Can you do the box that closes the cable port behind a robot's base? Heights are from the floor, widths from the middle.

The port's face is a trapezium, 288 mm wide at height 25 and 220 mm at height 136. Its four M6 threads are at ±112, height 48, and ±92, height 108; a gasket goes between. Your box may stick out 60 mm.

It carries a power socket (hole 112 × 35 mm, flange 140 × 43, four M4 on 130 × 32) and a round signal socket (hole 36 mm, flange 44 mm square, four M3 on 35 × 35). Both reach 20 mm inward. A battery board, 120 × 44 mm, stands inside on four 6 mm pillars with M3 studs, on 110 × 34 mm. Place these where they fit.

It sees coolant mist, pulled plugs and the odd boot. 300 a year.

The box needs a sloping outline, screw columns and board mounts together, so I cast it in sand from aluminium A356 over one core. A sheet box would need welded corners and added bosses.

It is 48 mm deep. At the joint face the wall is 6 mm at the bottom and 5 mm at the top, and the back is 8 mm. A milled step leaves 6 mm under the sockets, so both flanges lie flat.

The sockets sit side by side at height 60, power at −31 and signal at +72. That leaves the upper part for the board, centred at height 106, clear of the sockets' backs. The board's top edge clears the cast roof by 1.8 mm. That is why the wall is thinner at the top: with 6 mm there the gap would be only 0.8 mm, and a sand-cast wall can be 1 mm out.

Four columns carry the M6 screws right through to the joint face, so tightening doesn't bend the back. Their heads are sunk 8 mm. The outside has 1.5° of draft and a 4 mm round on its back edge.

The model, in build123d:

```python
"""Connector housing: x runs across the port from its middle, y up from the floor, and z outward from the joint face."""

import math
from collections import namedtuple
from build123d import *

X, Y, Z = Vector(1, 0, 0), Vector(0, 1, 0), Vector(0, 0, 1)
DRAFT, STOCK = 1.5, 3  # of sand castings
PITCH = {3: 0.5, 4: 0.7, 5: 0.8, 6: 1, 8: 1.25, 10: 1.5, 12: 1.75}
CLEARANCE = {3: 3.4, 4: 4.5, 5: 5.5, 6: 6.6, 8: 9, 10: 11, 12: 13.5}
HEAD = {3: (5.5, 2.5), 4: (7, 3), 5: (8.5, 4), 6: (10, 5), 8: (13, 6), 10: (16, 8), 12: (18, 10)}  # ISO 4762: head, key
Recess = namedtuple("Recess", "name face w h r depth rim fit lead", defaults=(0, False, 0))
Holes = namedtuple("Holes", "name face spots d depth kind sink pitch point", defaults=("drill", None, 0, 140))
Funnel = namedtuple("Funnel", "name face d depth size")


def facing(at, out, across=None):
    """The plane at a point that looks toward out; its x runs along the piece's x, or along y if it looks along x."""
    return Plane(origin=at, z_dir=out, x_dir=across or (Y if abs(out.X) > 0.9 else X))


def corners(w, h):
    return [(u * w / 2, v * h / 2) for u, v in ((1, 1), (-1, 1), (-1, -1), (1, -1))]


def seat(name, face, d, depth, core=0, fit=False, lead=0):
    """A round recess; core is the diameter that is open before it is cut."""
    return Recess(name, face, d, d, d / 2, depth, (d - core) / 2 if core else 0, fit, lead)


def pad(name, face, w, h, r=12, rim=0, over=STOCK + 1):
    """An oblong face, cut down to the given plane."""
    return Recess(name, face.offset(over), w, h, r, over, rim)


def tapped(name, face, spots, size, depth, pitch=0):
    return Holes(name, face, spots, size, depth, "tap", pitch=pitch or PITCH[size])


def clear(name, face, spots, size, depth, sunk=0):
    """Clearance holes for screws, with a counterbore if sunk."""
    return Holes(name, face, spots, CLEARANCE[size], depth, sink=(math.ceil(HEAD[size][0] + 0.5), sunk) if sunk else None)


def half_section(points):
    """The face to revolve about Z, from (diameter, z) corners."""
    points = [p for k, p in enumerate(points) if math.dist(p, points[k - 1]) > 1e-6]
    return Face(Wire.make_polygon([(d / 2, 0, z) for d, z in points]))


def oblong(face, w, h, r):
    """A rectangle with round corners on a plane; a circle or a slot where the corners take all."""
    with BuildSketch() as shape:
        if w == h == 2 * r:
            Circle(r)
        elif h == 2 * r:
            SlotOverall(w, h)
        elif r:
            RectangleRounded(w, h, r)
        else:
            Rectangle(w, h)
    return face * shape.face()


def drilled_depth(holes):
    """How deep the drill's full diameter goes."""
    return holes.depth + {"drill": 0, "tap": 2.5 * holes.pitch, "ream": 1.5}[holes.kind]


def drill_size(holes):
    return round({"drill": holes.d, "tap": holes.d - holes.pitch, "ream": holes.d - 0.2}[holes.kind] * 20) / 20


def machine(cuts):
    """Cuts recesses and holes out of the part being built."""
    for cut in cuts:
        if isinstance(cut, Holes):
            drill, deep = drill_size(cut), drilled_depth(cut)
            mouth = [(cut.sink[0], 0), (cut.sink[0], -cut.sink[1]), (cut.d, -cut.sink[1])] if cut.sink else [(cut.d, 0)]
            point = (0, -deep - drill / 2 / math.tan(math.radians(cut.point / 2)))
            tool = Solid.revolve(half_section([(0, 0), *mouth, (cut.d, -cut.depth), (drill, -cut.depth), (drill, -deep), point]), 360, Axis.Z)
            add([cut.face * Pos(*spot) * tool for spot in cut.spots], mode=Mode.SUBTRACT)
        elif isinstance(cut, Funnel):
            add(spun(cut.face, [(cut.d + 2 * cut.size + 1, -cut.depth - 0.5), (cut.d - 2, cut.size + 1 - cut.depth)]), mode=Mode.SUBTRACT)
        elif cut.lead:
            bore = [(0, 0), (cut.w + 2 * cut.lead, 0), (cut.w, -cut.lead), (cut.w, -cut.depth), (0, -cut.depth)]
            add(cut.face * Solid.revolve(half_section(bore), 360, Axis.Z), mode=Mode.SUBTRACT)
        else:
            add(Solid.extrude(oblong(cut.face, cut.w, cut.h, cut.r), cut.face.z_dir * -cut.depth), mode=Mode.SUBTRACT)


def cuts_of(table):
    return [cut for cuts in table.values() for cut in cuts]


def polygon(face, points):
    """A flat outline on a plane from corners (u, v) or (u, v, radius)."""
    shape = Face(Wire.make_polygon([p[:2] for p in points]))
    for u, v, *radius in points:
        if radius:
            shape = shape.fillet_2d(radius[0], [shape.vertices().sort_by_distance((u, v, 0))[0]])
    return face * shape


def prism(face, points, height, taper=0):
    """An outline drawn out from its plane, narrowing by the taper angle."""
    flat = polygon(face, points)
    flat = flat if flat.normal_at().dot(face.z_dir) > 0 else -flat
    return Solid.extrude_taper(flat, face.z_dir * height, taper) if taper else Solid.extrude(flat, face.z_dir * height)


def spun(face, points):
    """A body of revolution about a plane's normal, from (diameter, z) corners between two points on the axis."""
    return face * Solid.revolve(half_section([(0, points[0][1]), *points, (0, points[-1][1])]), 360, Axis.Z)


def plan(x, y, z):
    """The level plane through a point."""
    return facing((x, y, z), Z)


def mirrored(points):
    """An outline that is symmetric about u = 0, from its right half."""
    return points + [(-u, *rest) for u, *rest in points[::-1] if u]


BASE_PLATE = 25
BOX_DEPTH = 48
BOX_WALL = 5
BOX = [(144, BASE_PLATE, 8), (110, 136, 30)]
BOX_MOUTH = mirrored([(BOX[0][0] - 8, BOX[0][1] + BOX_WALL + 1, 5), (BOX[1][0] - 5, BOX[1][1] - BOX_WALL, 24)])  # the roof clears the battery board by 1.8
BOX_BOLTS = [(112, 48), (92, 108), (-92, 108), (-112, 48)]
SOCKET_HEIGHT, POWER_SPOT, POWER_HOLE, POWER_SCREWS = 60, -31, (112, 35, 4.5), corners(130, 32)
SIGNAL_SPOT, SIGNAL_HOLE, SIGNAL_SCREWS = 72, 36, corners(35, 35)
BOARD_HOLES = (110, 34)
BOARD_HEIGHT = 106
BOX_BACK, BOX_INSIDE = facing((0, 0, BOX_DEPTH), Z), BOX_DEPTH - 8
BOX_CUTS = {
    "rim": [pad("joint face", facing((0, 80, 0), -Z), 310, 130)],
    "board": [seat("board seat", facing((u, BOARD_HEIGHT + v, BOX_INSIDE - 4), -Z), 8, 2) for u, v in corners(*BOARD_HOLES)],
    "board screws": [tapped("board spacers", facing((0, BOARD_HEIGHT, BOX_INSIDE - 2), -Z), corners(*BOARD_HOLES), 3, 7)],
    "back": [pad("socket face", plan(0, SOCKET_HEIGHT, BOX_DEPTH - 2), 210, 54, 6, over=3),
             Recess("power socket's hole", plan(POWER_SPOT, SOCKET_HEIGHT, BOX_DEPTH), *POWER_HOLE, 10), seat("signal socket's hole", plan(SIGNAL_SPOT, SOCKET_HEIGHT, BOX_DEPTH), SIGNAL_HOLE, 10)],
    "socket screws": [tapped("power socket's screws", plan(POWER_SPOT, SOCKET_HEIGHT, BOX_DEPTH - 2), POWER_SCREWS, 4, 9),
                      tapped("signal socket's screws", plan(SIGNAL_SPOT, SOCKET_HEIGHT, BOX_DEPTH - 2), SIGNAL_SCREWS, 3, 9)],
    "screws": [clear("housing screws", BOX_BACK, BOX_BOLTS, 6, BOX_DEPTH + 1, 8)],
}


def box_skin():
    with BuildPart() as box:
        add(prism(Plane.XY.offset(-STOCK), mirrored(BOX), BOX_DEPTH + STOCK, DRAFT))
        fillet(box.faces().sort_by(Axis.Z)[-1].edges(), 4)
    return box.part


def box_room():
    with BuildPart() as room:
        add(prism(Plane.XY.offset(-STOCK), BOX_MOUTH, BOX_INSIDE + STOCK, 2))
        for u, v in BOX_BOLTS:
            add(spun(plan(u, v, 0), [(14, -STOCK), (17, BOX_INSIDE + 1)]), mode=Mode.SUBTRACT)
        for u, v in corners(*BOARD_HOLES):
            add(spun(plan(u, BOARD_HEIGHT + v, 0), [(6, BOX_INSIDE - 3.5), (7.4, BOX_INSIDE + 1)]), mode=Mode.SUBTRACT)
    return room.part


with BuildPart() as box:
    add(box_skin())
    add(box_room(), mode=Mode.SUBTRACT)
    machine(cuts_of(BOX_CUTS))

result = box.part
```
